Please design the pinion for the motor of a micro servo. Heights are in mm from the motor's front face.

The shaft is 1.0 in diameter, knurled to 1.05 where the pinion sits, and ends at 2.2. The motor's boss reaches 0.6. With the pinion already on it, the motor is pushed up through a 3.5 hole in the deck, whose upper face is at 1.0. The pinion drives a 29-tooth brass wheel at 5.4 centres, between 1.2 and 1.9: module 0.3, 20 degrees, shift −0.6. Another wheel passes overhead at 3.4.

Motor torque is 2 mN m at stall, and speed is about 20,000 rpm. The train is greased. Quantity: 20,000 a year.

Seven teeth suit the 5.4 centres: (7 + 29) x 0.3 / 2. So few teeth need a shift of about 0.59 module against undercut, and I take 0.6 to match the wheel. With full-height tips they would run to a point, so I cut the tips to 0.8 module. That leaves a land of about 0.08 mm.

The tip diameter is 2.94, which passes the 3.5 hole with 0.28 all round. Under the teeth the wall is about 0.35.

Tooth force is only 2 / 1.05 = 1.9 N at stall, so brass is enough. It is turned, drilled and hobbed from bar.

The pinion is 1.4 long, twice the wheel's face. It overlaps the wheel at both ends and gives the knurl more to bite on. It sits from 0.8 to 2.2, clear of the boss and flush with the shaft's end. A 0.1 countersink on the motor side leads the shaft in.

The model, in CadQuery:

```python
"""Motor pinion, drawn upside down: z = 0 is its outer end, 2.2 from the motor's front face, and +Z points to the motor."""

import math
import cadquery as cq

MODULE = 0.3
TEETH, SHIFT, ADDENDUM = 7, 0.6, 0.8  # shift and addendum in modules
PRESSURE_ANGLE, BACKLASH = 20, 0.01  # each gear's teeth are thinned by half the play of a mesh
BREAK = 0.1
MOTOR_PINION_LENGTH = 1.4
MOTOR_SHAFT = 1.0


def polar(r, angle):
    return r * math.cos(angle), r * math.sin(angle)


def involute(a):
    return math.tan(a) - a


def gear_outline():
    """Involute teeth, one of them on +X."""
    alpha = math.radians(PRESSURE_ANGLE)
    pitch_r = MODULE * TEETH / 2
    root = MODULE * (TEETH - 2.5 + 2 * SHIFT) / 2
    tip = MODULE * (TEETH + 2 * ADDENDUM + 2 * SHIFT) / 2
    base = pitch_r * math.cos(alpha)
    thickness = MODULE * (math.pi / 2 + 2 * SHIFT * math.tan(alpha)) - BACKLASH

    def half(r):
        return thickness / (2 * pitch_r) + involute(alpha) - involute(math.acos(min(base / r, 1)))

    foot = root + MODULE / 4  # where the rounded root begins
    start = max(base, foot)
    radii = [start + (tip - start) * (k / 4) ** 1.5 for k in range(5)]
    step = 2 * math.pi / TEETH

    outline = cq.Workplane("XY").moveTo(*polar(foot, -half(start)))
    for a in (k * step for k in range(TEETH)):
        rising = [polar(r, a - half(r)) for r in radii]
        falling = [polar(r, a + half(r)) for r in reversed(radii)]
        if foot < base:
            outline = outline.lineTo(*rising[0])
        outline = (
            outline.spline(rising[1:], includeCurrent=True)
            .threePointArc(polar(tip, a), falling[0])
            .spline(falling[1:], includeCurrent=True)
        )
        if foot < base:
            outline = outline.lineTo(*polar(foot, a + half(start)))
        outline = outline.threePointArc(polar(root, a + step / 2), polar(foot, a + step - half(start)))
    return outline.close()


face = MOTOR_PINION_LENGTH
bore = MOTOR_SHAFT

result = (
    gear_outline()
    .extrude(face)
    .faces(">Z")
    .workplane(origin=(0, 0, face))
    .cskHole(bore, bore + 2 * BREAK, 90)
)
```
